Twelve of these hold the discs in a changer's magazine: 1.2 million a year. Datum: disc axis and tray underside; x is the way out. Sizes in mm.

- Discs: 120 x 1.2, touched only outside radius 58; also 80 mm discs.
- Pitch 3.5. Ledges carry the front and rear edges outside y = ±61.3, with 2.0 of height there. Side faces at y = ±63.3.
- A spring nose with 35-degree flanks clicks into the front edge at x = -15, to y = -61.7.
- A hook 4 wide, at x = 53.5, reaches in from the rear to y = 59.2. It passes up and down through all trays and pulls with up to 5.8 N.
- A lock tooth blocks the way out at x = 55.3, reaching in to y = -62. It swings about x = 41, y = -66.4.
- In the player, a 30 mm turntable rises through the tray. So does a lens housing, 12 wide, which moves out to radius 63 along a line 40 degrees from x toward the rear. Both float 1.6. So does the collar of a switch's screw, 2.8 wide at x = 39.8, y = -7.7, which stands 1.0 below the tray.
- The lowest tray slides over a 15 mm hub that stands 0.3 below it.
- A finger draws it out by hand.
- -30 to 80 °C.

Height rules this part: 3.2 mm in all, to leave 0.3 mm to the next tray. It is moulded in PC-ABS, 122 x 126 mm, with a 1.4 mm floor that runs freely between the ledges. Low ribs inside the ledges stiffen it.

The disc lies on a land 0.3 mm high from radius 58.8, outside the recording. Five arcs of rim stand 1.5 mm above the land, with 0.5 mm of room round the disc, and flare at the top. An 81 mm recess seats the small disc.

A 76 mm hole passes the turntable, and a 17 mm slot at 40 degrees the lens housing. An opening 21 mm wide runs on from the hole to x = 44.5 and clears the switch's screw. A groove 0.5 mm deep underneath leaves 0.8 mm over the hub at rest. A jolt that lifts the hub by its full 1.6 mm makes it touch, and the tray then presses it down on its springs.

The rear notch is 4.8 mm wide, flared for the hook, and set in a thicker block. The front notch is 1.3 mm deep with 35-degree sides. The front right corner is cut back to x = 55.2 and undercut by 14 degrees against the lock tooth. Beside it is a beaded pull tab with finger room.

The tooth's pivot sets that undercut. With only 9 degrees, a pull on the tray acts at the tooth's tip, 2.1 mm off the pivot, and turns the tooth out, so only its spring and friction above 0.14 hold it. So the corner is cut back to x = 53.0 at y = -54, which is 14 degrees and steeper than the closed tooth's face, at 11. The pull then acts at the tooth's root, 0.6 mm off the pivot, where friction of 0.04 is enough.

CAD program (CadQuery, mm):

```python
"""Tray."""

import math
import cadquery as cq

DISC_D = 120
SMALL_DISC_D = 80
TRAY_X = 61
TRAY_Y = 63
TRAY_T = 1.4
TRAY_H = 3.2
LAND_Z, LAND_R, SMALL_SEAT_Z, TAB_Y, TAB_ROOT = 1.7, 58.8, 0.9, (-54, -42), 55  # a disc lies on its blank rim only
HOOK_X = 53.5
HOOK_W = 4
HOOK_PLAY = 0.4
DETENT_X = -15
DETENT = 1.3
DETENT_ANGLE = 35
DECK_ANGLE = 40
LENS_RANGE = (23, 58)


def pad(z, u, v, height, radius=0):
    """A rectangle extruded up from height z."""
    body = (
        cq.Workplane("XY", origin=(sum(u) / 2, sum(v) / 2, z))
        .rect(abs(u[1] - u[0]), abs(v[1] - v[0]))
        .extrude(height)
    )
    return body.edges("|Z").fillet(radius) if radius else body


def prism(corners, height):
    return cq.Workplane("XY").polyline(corners).close().extrude(height)


def turned(profile):
    """A half section (radius, z) revolved about z."""
    return cq.Workplane("XZ").polyline(profile).close().revolve(360, (0, 0, 0), (0, 1, 0))


r, small, rib = DISC_D / 2 + 0.5, SMALL_DISC_D / 2 + 0.5, TRAY_Y - 2.2

tray = turned([(r, TRAY_T), (r + 2.2, TRAY_T), (r + 2.2, TRAY_H), (r + 0.9, TRAY_H), (r, TRAY_H - 0.7)])  # rim round the disc, upright below its flare
for s in (-1, 1):
    tray = tray.cut(pad(TRAY_T, (-22, 22), (s * 50, s * 70), TRAY_H))
    tray = tray.cut(pad(TRAY_T, (s * 50, s * 70), (-22, 22), TRAY_H))
    for x in ((-58, -20), (20, 58)):
        tray = tray.union(pad(TRAY_T, x, (s * (rib - 1.3), s * rib), TRAY_H - TRAY_T))
tray = (
    tray
    .union(turned([(LAND_R - 0.3, TRAY_T), (r, TRAY_T), (r, LAND_Z), (LAND_R, LAND_Z)]))
    .union(pad(TRAY_T, (HOOK_X - 3.8, HOOK_X + 3.8), (TRAY_Y - 6, rib), TRAY_H - TRAY_T))
    .union(pad(TRAY_T, (TRAY_X - 1.2, TRAY_X), TAB_Y, 1.1))  # bead on the pull tab
    .union(pad(0, (-TRAY_X, TRAY_X), (-TRAY_Y, TRAY_Y), TRAY_T, 2.5))
)

for s in (-1, 1):  # lead-in under each end
    lead_in = (
        cq.Workplane("XZ", origin=(0, TRAY_Y, 0))
        .polyline([(s * TRAY_X, 0), (s * TRAY_X, 0.4), (s * (TRAY_X - 2.5), 0)])
        .close()
        .extrude(2 * TRAY_Y)
    )
    tray = tray.cut(lead_in)

tray = tray.cut(prism([(TAB_ROOT + 0.2, -TRAY_Y), (TRAY_X, -TRAY_Y), (TRAY_X, TAB_Y[0]), (TAB_ROOT - 2, TAB_Y[0])], TRAY_H))  # corner for the lock bar, undercut so that a pull bears on its tooth's root
tray = tray.cut(prism([(TAB_ROOT, TAB_Y[1]), (TRAY_X, TAB_Y[1]), (TRAY_X, TAB_Y[1] + 17), (TAB_ROOT, TAB_Y[1] + 8)], TRAY_H))  # finger room

half = HOOK_W / 2 + HOOK_PLAY
notch = (half + 1, TRAY_Y), (half, TRAY_Y - 1), (half, TRAY_Y - 4.7)  # flared for the hook
tray = tray.cut(prism([(HOOK_X + u, y) for u, y in notch] + [(HOOK_X - u, y) for u, y in notch[::-1]], TRAY_H))

mouth = 0.85 + DETENT / math.tan(math.radians(DETENT_ANGLE))
tray = tray.cut(prism([(DETENT_X + u, v - TRAY_Y) for u, v in ((-mouth, 0), (mouth, 0), (0.85, DETENT), (-0.85, DETENT))], TRAY_T))

tray = (
    tray
    .cut(cq.Workplane("XY", origin=(0, 0, SMALL_SEAT_Z)).circle(small).extrude(TRAY_H))  # seat of an 80 mm disc
    .cut(cq.Workplane("XY").circle(small - 2.5).extrude(TRAY_H))  # room for the turntable
    .cut(pad(0, (0, LENS_RANGE[1] + 7.5), (-8.5, 8.5), TRAY_H, 2).rotate((0, 0, 0), (0, 0, 1), DECK_ANGLE))
    .cut(pad(0, (0, small + 4), (-12, 9), TRAY_H, 1))  # room for the switch's screw
    .cut(pad(0, (0, TRAY_X), (-8, 8), 0.5))  # the lowest tray passes over the hub
)

result = tray
```
